The rear cover of a 35 mm motor holds the rear bearing and lets the terminals out. z is from the mounting face, rearward; angles are from the plus terminal.

- Housing: 33 mm bore with a shoulder at z = 66. Its rim closes inward to 32.4 mm between z = 68.4 and 69.
- Bearing: 13 mm diameter, z = 67 to 72. It must stand 1 mm out to centre an accessory; its inner ring turns. A 10.8 mm dust washer lies in front, z = 65.5 to 66.8.
- Commutator end: 8 mm diameter, spinning, up to z = 64.8.
- Plastic brush carrier: floor up to z = 68, 29.4 mm across. Two lugs 5.8 mm wide, at 14.5 to 16.1 mm radius, −60° and 120°, reach z = 71. Two collars of 2.4 × 4.8 mm, at 12.8 mm radius, 0° and 180°, pass right through. A round opening in the middle takes the cover's hub, and runs on forward inside a plastic hood: 17 mm at z = 68, 15.9 mm at 67.5, then a cone down to 11.7 mm at 63.7.
- Accessory: two M1.6 screws on a 16.5 mm circle, 45° and 225°.

Loads are 3 N radially and 5 N forward. −30 to 100 °C. Quantity: 30,000 yearly.

In bar, notches and windows would each be a milling job, and the conical hub a turning job. At 30,000 a year die-cast A380 gives them free, and only the fits and the groove for the rim are turned.

- The outside is 32.98 mm and rests on the housing's shoulder. A groove of 32.4 mm, from z = 68.4 to 69, receives the closed rim. The visible rim behind it is 32.8 mm.
- The plate is 3 mm thick, with its rear face at z = 71. The 13.02 mm bearing seat is 4 mm deep, so the bearing stands out 1 mm.
- An 11 mm relief holds the dust washer and frees the inner ring. A lip of 9 mm bore reaches 0.3 mm over the commutator's end, about 0.7 mm clear of it, and makes dust turn a corner.
- The hub tapers from 16 to 12.2 mm, which draws from the die and leaves about 0.95 mm round the seat's floor.
- Two 6 mm notches and two 2.6 × 5 mm windows widen toward the front, where the carrier enters.
- The two M1.6 holes are drilled and tapped through.

The model, in FreeCAD:

```python
"""End shield."""

import math
import FreeCAD as App
import Part
from FreeCAD import Vector

LEAD_IN = 0.3
CAST_DRAFT = 3
BODY_L = 71
HOUSING_L = 69
STAKE_D = 32.4
STAKE_Z = 68.4
CASE_PLAY = 0.02  # the shield slides into the housing on retaining compound; at 100 C it strains the housing to 140 MPa at most
BEARING_D, BEARING_W, PILOT = 13, 5, 1
SEAT_D = BEARING_D + CASE_PLAY  # the outer rings are bonded and the inner ones slide: of 0.013 to 0.02 of radial play (MC5) only -30 C takes any, 0.005
RELIEF_D = 11
REAR_SEAT_Z = BODY_L + PILOT - BEARING_W
SHIELD_D, SHIELD_T, SHIELD_Z, SKIRT_BORE, CAST_FILLET = 33, 3, 66, 30.4, 0.5
RIM_D = 32.8  # the bright rim that stands out of the housing
SHIELD_HUB_D, SHIELD_ROOT_D, SHIELD_HUB_Z, LIP_BORE, LIP_T, LIP_EDGE = 12.2, 16, 64.5, 9, 1, 0.5  # a cone
NOTCH_W = 6
NOTCH_R = 14.4
NOTCH_ANGLE = -60
PLAY = 0.2
CARRIER_BACK_Z = BODY_L - SHIELD_T
TAB_R = 12.8
COLLAR_W = 4.8
COLLAR_T = 2.4
SCREW_D = 1.6
SCREW_PCD = 16.5
SCREW_ANGLE = 45

ORIGIN, AXIS_Z = Vector(0, 0, 0), Vector(0, 0, 1)


def taper(length, degrees):
    return length * math.tan(math.radians(degrees))


def half_section(*corners):
    """The face of a round piece, from its (radius, z) corners."""
    points = [Vector(x, 0, z) for x, z in corners]
    return Part.Face(Part.makePolygon(points + points[:1]))


def level_edges(part, z):
    return [e for e in part.Edges if isinstance(e.Curve, Part.Circle) and abs(e.Curve.Center.z - z) < 0.01]


def rounded_rectangle(x, length, width, radius, z):
    """A level outline with its centre at x."""
    a, b = length / 2 - radius, width / 2 - radius
    centres = [(a, b), (-a, b), (-a, -b), (a, -b)]
    arcs = [Part.makeCircle(radius, Vector(x + cx, cy, z), AXIS_Z, 90 * i, 90 * i + 90)
            for i, (cx, cy) in enumerate(centres)]
    edges = []
    for i, arc in enumerate(arcs):
        following = arcs[(i + 1) % 4]
        edges += [arc, Part.makeLine(arc.Vertexes[-1].Point, following.Vertexes[0].Point)]
    return Part.Wire(edges)


def notches(z, grow):
    """The two notches in the shield's rim, seen from the rear."""
    outline = rounded_rectangle(NOTCH_R + NOTCH_W / 2, NOTCH_W + 2 * grow, NOTCH_W + 2 * grow, 0.8 + grow, z)
    return [outline.rotated(ORIGIN, AXIS_Z, NOTCH_ANGLE + turn) for turn in (0, 180)]


def collars(z, grow):
    outline = rounded_rectangle(TAB_R, COLLAR_T + 2 * grow, COLLAR_W + 2 * grow, 0.8 + grow, z)
    return [outline.rotated(ORIGIN, AXIS_Z, turn) for turn in (0, 180)]


def shield_openings(top, bottom):
    """Notches and terminal windows; they widen toward the front, where the carrier comes in."""
    openings = []
    for outlines, grow in ((notches, 0), (collars, PLAY / 2)):
        wide = grow + taper(top - bottom, CAST_DRAFT)
        for upper, lower in zip(outlines(top, grow), outlines(bottom, wide)):
            openings.append(Part.makeLoft([lower, upper], True, True))
    return openings


def shield_underside():
    """The corners of the shield's cast inner side, from the hub outward."""
    skirt = SKIRT_BORE / 2
    return [(SHIELD_HUB_D / 2, SHIELD_HUB_Z), (SHIELD_ROOT_D / 2, CARRIER_BACK_Z),
            (skirt, CARRIER_BACK_Z), (skirt + taper(CARRIER_BACK_Z - SHIELD_Z, 2 * CAST_DRAFT), SHIELD_Z)]


c, r, rim, seat, lip = LEAD_IN, (SHIELD_D - CASE_PLAY) / 2, RIM_D / 2, SEAT_D / 2, SHIELD_HUB_Z + LIP_T
section = half_section((LIP_BORE / 2, SHIELD_HUB_Z + LIP_EDGE), (LIP_BORE / 2 + LIP_EDGE, SHIELD_HUB_Z), *shield_underside(),
                       (r - c, SHIELD_Z), (r, SHIELD_Z + c), (r, STAKE_Z), (STAKE_D / 2, STAKE_Z),
                       (STAKE_D / 2, HOUSING_L), (rim, HOUSING_L), (rim, BODY_L - c), (rim - c, BODY_L),
                       (seat + c, BODY_L), (seat, BODY_L - c), (seat, REAR_SEAT_Z), (RELIEF_D / 2, REAR_SEAT_Z), (RELIEF_D / 2, lip), (LIP_BORE / 2, lip))
section.rotate(ORIGIN, AXIS_Z, NOTCH_ANGLE)  # the seam of the rim falls into a notch
shield = section.revolve(ORIGIN, AXIS_Z, 360)
shield = shield.makeFillet(CAST_FILLET, level_edges(shield, CARRIER_BACK_Z))
for opening in shield_openings(BODY_L, SHIELD_Z):
    shield = shield.cut(opening)
for turn in (0, 180):
    hole = Part.makeCylinder(SCREW_D / 2, BODY_L - SHIELD_Z, Vector(SCREW_PCD / 2, 0, SHIELD_Z))
    shield = shield.cut(hole.rotated(ORIGIN, AXIS_Z, SCREW_ANGLE + turn))

result = shield.removeSplitter()
Part.show(result)
```
